- Closes the round opening through which a fitter reaches the screws of a pivot shaft, inside the leg of a cast aluminium frame.
- Opening: 116 mm across, in a flat painted face. The face is about 150 mm high at this place and the opening is centred in it.
- The wall round the opening is about 10 mm thick.
- A rotating fixture passes 21 mm in front of the face, so cover and fasteners together must stay well below that.
- It comes off only when the shaft is serviced, and keeps dust and fingers out otherwise.
- No load; dry indoor air. 24 a year.

This is a lid with no load, so thin flat sheet is enough: 2 mm 5052, laser cut and painted, with no bends.

A square of 122 mm overlaps the 116 mm opening by 3 mm at the middle of each side. The corners, rounded to 12 mm, reach well past the circle, and there is the metal for screws. Four holes of 4.5 mm, 95 mm apart, lie 67 mm from the centre and so 9 mm outside the opening's edge. A round cover with screws on the same circle would have to be nearly 150 mm across and would fill the face.

Low button heads on 2 mm sheet stand about 4 mm off the leg and leave 17 mm to the passing fixture.

CAD program (build123d, mm):

```python
"""Leg cover."""

from typing import NamedTuple
from build123d import *

CLEARANCE = {3: 3.4, 4: 4.5, 5: 5.5, 6: 6.6, 8: 9, 10: 11, 12: 13.5, 16: 18}
COUNTERBORE = {3: 6, 4: 8, 5: 10, 6: 11, 8: 14, 10: 18, 12: 22}


class Holes(NamedTuple):
    """Like holes; each spot's z points out of the face."""
    spots: list
    d: float
    depth: float
    through: bool = True
    pitch: float = 0
    sunk: float = 0
    sink_d: float = 0
    reamed: bool = False


def corners(x, y):
    return [(x, y), (-x, y), (-x, -y), (x, -y)]


def top(z):
    return Plane.XY.offset(z)


def on(face, points):
    return [face.location * Pos(x, y) for x, y in points]


def clear(spots, m, depth, sunk=0):
    return Holes(spots, CLEARANCE[m], depth, sunk=sunk, sink_d=COUNTERBORE[m] if sunk else 0)


def hole_section(h):
    """Half the section of one hole; a blind thread has three pitches of tap drill under it."""
    r = h.d / 2
    mouth = [(h.sink_d / 2, 0), (h.sink_d / 2, -h.sunk), (r, -h.sunk)] if h.sunk else [(h.sink_d / 2, 0), (r, r - h.sink_d / 2)] if h.sink_d else [(r, 0)]
    floor = [(r - h.pitch / 2, -h.depth), (r - h.pitch / 2, -h.depth - 3 * h.pitch)] if h.pitch and not h.through else []
    points = [(0, 0), *mouth, (r, -h.depth), *floor]
    return points + [(0, points[-1][1])]


def drill(*groups):
    """Cuts holes into the piece being built."""
    holes = []
    for h in groups:
        hole = Solid.revolve(section(hole_section(h)).face(), 360, Axis.Z)
        holes += [spot * hole for spot in h.spots]
    if holes:
        add(holes, mode=Mode.SUBTRACT)


def section(points, plane=Plane.XZ):
    """A sketch through corners (u, v) or (u, v, radius)."""
    with BuildSketch(plane) as sketch:
        with BuildLine():
            Polyline(*[p[:2] for p in points], close=True)
        make_face()
        for u, v, *radius in points:
            if radius:
                fillet(sketch.vertices().sort_by_distance((u, v, 0))[0], radius[0])
    return sketch.sketch


def box_corners(w, h, radius, x=0, y=0):
    return [(x + u, y + v, radius) for u, v in corners(w / 2, h / 2)]


SHEET_T = 2
LEG_COVER_OUTLINE, LEG_COVER_AT = box_corners(122, 122, 12), corners(47.5, 47.5)
LEG_COVER_HOLES = clear(on(top(SHEET_T), LEG_COVER_AT), 4, SHEET_T)


def plate_piece(points, thickness, *holes, z=0):
    with BuildPart() as part:
        extrude(section(points, top(z)), thickness, dir=(0, 0, 1))
        drill(*holes)
    return part.part


result = plate_piece(LEG_COVER_OUTLINE, SHEET_T, LEG_COVER_HOLES)
```
